A robot's bridge is a trough-shaped beam, open at the front, with two rails and a ball screw inside. This part closes the lower part of the opening, against fingers and drops of glue.

Positions are from the screw's axis and the middle of the beam.

- The beam's front face lies 30 in front of the axis, from 63 to 38 below it, and is 474 long. Its lip is 5 thick and can be tapped.
- Carriages run behind, with tops 27 below the axis.
- An arm that carries the tool head reaches out over this part along the whole beam. Its underside is 9 below the axis.
- The head's back plate travels in front, 42 from the axis. Beside it runs one of the head's sensor leads, upright and 2.5 thick, with its near side 34 from the axis. A second lead runs 0.5 mm in front of it.
- It is wiped with solvent and comes off for greasing.
- No load but a hand.
- 100 a year.

Two gaps set this part: under the arm, and behind the head's back plate. A flat strip fits both and needs no folding.

It runs from the beam's lower edge to 14 below the axis. That hides the carriages by 13 mm and stays 5 mm under the arm. The arm can still catch a finger that lies over the strip's edge, so the strip is no guard by itself: the robot may run only behind a guard with an interlock that stops it. That guard is asked of the robot's designer, and has to keep hands away from the whole length of the beam. At 1.5 mm thick, with button heads 1.7 mm high, it ends 33 in front of the axis, 9 mm clear of the back plate. The sensor lead passes the screw heads by only 1 mm, so the head's designer is asked to have it tied 3 mm further forward, side by side with the second lead, before the robot runs. That leaves 4 mm.

The upper 24 mm stand free above the beam's lip. Polished 304 stays flat and clean there, and solvent can't lift a coating off it.

Three M3 screws at 180 mm spacing hold it by the lip. Their holes are 3.8 mm, so the strip can be lined up with the beam's ends before tightening. The laser cuts the 2 mm corner radii in the same pass. It leaves sharp edges where a hand wipes, so the outline is broken by 0.25 mm on both faces after cutting. The holes' front edges lie under the screw heads.

The model, in build123d:

```python
"""X front cover. x from the beam's middle, y from the beam's front face (30 in front of the screw's axis), z from the axis."""

from build123d import *

UP = (0, 0, 1)
RIGHT = (1, 0, 0)
BACK = (0, 1, 0)
FRONT = (0, -1, 0)
COVER = 1.5
EDGE_BREAK = 0.25  # of the laser-cut outline, where a hand wipes
BEAM_X = 237
BEAM_Z = (-63, 30)
FASCIA_Z = -14
FASCIA_SCREWS = [(x, -46) for x in (-180, 0, 180)]


def at(origin, way=UP, x=None):
    """A place whose z points along way."""
    return Location(Plane(origin, x_dir=x or (BACK if way[0] else RIGHT), z_dir=way))


def boss(points, way, d, length, mode=Mode.ADD):
    with Locations(*[at(p, way) for p in points]):
        Cylinder(d / 2, length, align=(Align.CENTER, Align.CENTER, Align.MIN), mode=mode)


def drill(points, way, d, depth):
    boss(points, way, d, depth, Mode.SUBTRACT)


def window(us, vs, radius, mode=Mode.SUBTRACT):
    """A rounded rectangle in a sketch."""
    with Locations((sum(us) / 2, sum(vs) / 2)):
        RectangleRounded(abs(us[1] - us[0]), abs(vs[1] - vs[0]), radius, mode=mode)


with BuildPart() as cover:
    with BuildSketch(Plane.XZ):
        window((-BEAM_X, BEAM_X), (BEAM_Z[0], FASCIA_Z), 2, Mode.ADD)
    extrude(amount=COVER)
    chamfer(cover.edges().filter_by(Axis.Y, reverse=True), EDGE_BREAK)
    drill([(x, 0, z) for x, z in FASCIA_SCREWS], FRONT, 3.8, COVER)

result = cover.part
```
